Two a year are wanted of a light frame that a tetraplegic person wears on the head, to hold two radio antennas over implants in the skull. Measured from the centre of the head at brow height, the implants lie 38° to the left and right of straight up, and the scalp there is 72 mm away. Each antenna is a disc, 52 mm across and 15 mm high, weighs 25 g, and must sit within 8 mm of the scalp; its lead leaves toward the rear, 11 mm above its base. The head is up to 155 mm wide and 190 mm long at the brow.

The antennas need a fixed angle and a small distance, so the frame has to locate on the head, not just rest on it. An oval brow band, 160 × 196 mm inside and padded with foam, sets it level. An arch over the crown carries the antennas. Both are 22 mm wide and 4 mm thick.

Without pads the frame would not locate: even the largest head has 1.5 mm of play at each arch foot, 2.5 mm at the band beside it and 3 mm in front and behind, so the band could shift and tip, and nothing but the cups on the scalp would stop it from sinking. Soft self-adhesive foam pads are therefore stuck inside the band, at the forehead, at the back and on both sides of each arch foot. Each is cut twice as thick as the wearer's gap there, so that the head squeezes it to half: for the largest head 5 mm at the sides and 6 mm in front and behind, for one 150 mm wide 10 mm at the sides. One more pad goes under the arch's crown, cut to the wearer so that the cups stay 2 mm off the scalp.

Each antenna sits in a round cup on the arch, at 38°. The cup's floor is 3 mm thick and starts 74 mm from the centre, inside the arch's own curve, so the antenna's base lies 77 mm out, 5 mm from the scalp. The recess is 52.4 mm across for bonding and 9 mm deep, so the lead passes over its rim.

Band, arch and cups form one closed shape that no simple mould releases. Laser-sintered PA12 makes it in one piece, without tooling, and can be redrawn for the next head.

The part in build123d (millimetres):

```python
"""Headset. A brow band and a crown arch, which holds the two antennas over the implants."""

from math import cos, radians, sin
from types import SimpleNamespace as Sizes
from build123d import *

LEFT, RIGHT = 1, -1
SIDE = {LEFT: "left", RIGHT: "right"}
HEADSET = Sizes(at=(0, -5, 1765), half=(84, 102), band=(22, 4), crown=74, pods=38)


def point(frame, x=0, y=0, z=0):
    return [round(v, 4) for v in (frame * Pos(x, y, z)).position]


def way(frame, x=0, y=0, z=0):
    return [round(v, 10) for v in ((frame * Pos(x, y, z)).position - frame.position).normalized()]


def polar(r, angle):
    return r * cos(radians(angle)), r * sin(radians(angle))


def on_arch(r, angle):
    """A place on the crown arch; the angle counts from its top toward +x."""
    return polar(r, 90 - angle)


def rod(at, along, d, length, mode=Mode.ADD):
    add(Solid.make_cylinder(d / 2, length, Plane(at, z_dir=along)), mode=mode)


def drill(places, along, d, depth):
    if places:
        add([Solid.make_cylinder(d / 2, depth, Plane(at, z_dir=along)) for at in places], mode=Mode.SUBTRACT)


def slab(face, start, end, plane=Plane.XY, mode=Mode.ADD):
    """Extrudes a face on that plane, from one offset to another."""
    extrude(plane.offset(start) * face, amount=end - start, dir=plane.z_dir, mode=mode)


def sector(radii, start, end):
    """A piece of a ring between two angles on the crown arch."""
    with BuildSketch(mode=Mode.PRIVATE) as sketch:
        with BuildLine():
            for r in radii:
                CenterArc((0, 0), r, 90 - end, end - start)
            for a in (start, end):
                Line(on_arch(radii[0], a), on_arch(radii[1], a))
        make_face()
    return sketch.sketch


(a, b), (wide, thick) = HEADSET.half, HEADSET.band
with BuildPart() as p:
    with BuildSketch():
        Ellipse(a, b)
        Ellipse(a - thick, b - thick, mode=Mode.SUBTRACT)  # foam pads, cut to the wearer, fill the gap to the head
    extrude(amount=wide / 2, both=True)
    slab(sector((a - thick - 1, a - 1), -88, 88), -wide / 2, wide / 2, Plane.XZ)
    for s in SIDE:
        pod = Rot(0, s * HEADSET.pods, 0)
        rod(point(pod, z=HEADSET.crown), way(pod, z=1), 58, 12)
        drill([point(pod, z=HEADSET.crown + 3)], way(pod, z=1), 52.4, 12)

result = p.part
```
